The front of a 3.6 kg floor robot rests on one small swivelling roller. This is the roller's running surface.

- Core: nylon, 21 mm long, 13.2 mm across at its ends and swelling to 13.6 mm in the middle. The tread must never work loose from it.
- The roller's axis is 12 mm above the floor and trails 10 mm behind the swivel.
- The fork's pocket is 22.5 mm wide and reaches 12.8 mm from the axis. The core's own hub takes the side thrust, 0.4 mm beyond each end.
- Load up to 15 N, at 0.3 m/s, with constant swivelling on the spot.
- It must be quiet on tiles and leave no marks on wood. Grit, water and detergent are normal.
- We need 30,000 a year.

Quiet running on tiles asks for a soft tread, and grit asks for one that resists wear. TPU does both, and it can be injection-moulded straight over the nylon core. The core is thicker in the middle than at its ends, so the tread is locked endwise by shape and doesn't depend on the bond alone. The core is round, so only the bond and the TPU's shrinkage keep the tread from turning on it. That is enough: even if the roller jams and the floor drags at it with the full 15 N, the 180 N mm put only about 0.03 MPa on the bond.

The roller turns on the spot all the time, and a plain cylinder 21 mm wide would scrub across its whole width. The tread is therefore a barrel, 24 mm across in the middle and 15 mm at the ends, which touches a flat floor only near its middle.

That shape leaves 5.2 mm of TPU where the load is and 0.9 mm at the ends. The tread is as long as the core, so the hub's faces stand 0.4 mm proud and the soft ends never rub the fork. The mould parts round the largest diameter.

The model, in build123d:

```python
"""Caster tread. The roller's axis is z, which points to the robot's left; the origin lies in the roller's middle."""

from build123d import *

DRAFT = 1
SIDES = (1, -1)  # left, right
CASTER_D = 24
CASTER_W = 21
CASTER_END_D = 15
CASTER_CORE_D = 13.2


def discs(diameter, *places):
    with BuildSketch() as sketch:
        with Locations(*(places or [(0, 0)])):
            Circle(diameter / 2)
    return sketch.sketch


def drawn(outline, start, end, draft=DRAFT, on=Plane.XY):
    """The outline, true at start, extruded to end with its sides leaning in by the draft (out, if that is negative)."""
    solids = []
    for face in outline.faces():
        solid = Solid.extrude(face.moved(Pos(0, 0, start)), (0, 0, end - start))
        if draft:
            sides = [side for side in solid.faces() if abs(side.normal_at().Z) < 0.5]
            solid = solid.draft(sides, Plane((0, 0, start), z_dir=(0, 0, end - start)), draft)
        solids.append(on * solid)
    return Part(solids)


def pocket(outline, start, end, draft=DRAFT, on=Plane.XY):
    add(drawn(outline, start, end, draft, on), mode=Mode.SUBTRACT)


half, radius, end = CASTER_W / 2, CASTER_D / 2, CASTER_END_D / 2
with BuildPart() as tread:
    with BuildSketch(Plane.XZ):
        with BuildLine():
            ThreePointArc((end, -half), (radius, 0), (end, half))
            Polyline((end, half), (0, half), (0, -half), (end, -half))
        make_face()
    revolve(axis=Axis.Z)
    for side in SIDES:
        pocket(discs(CASTER_CORE_D), side * half, 0, -DRAFT)

result = tread.part
```
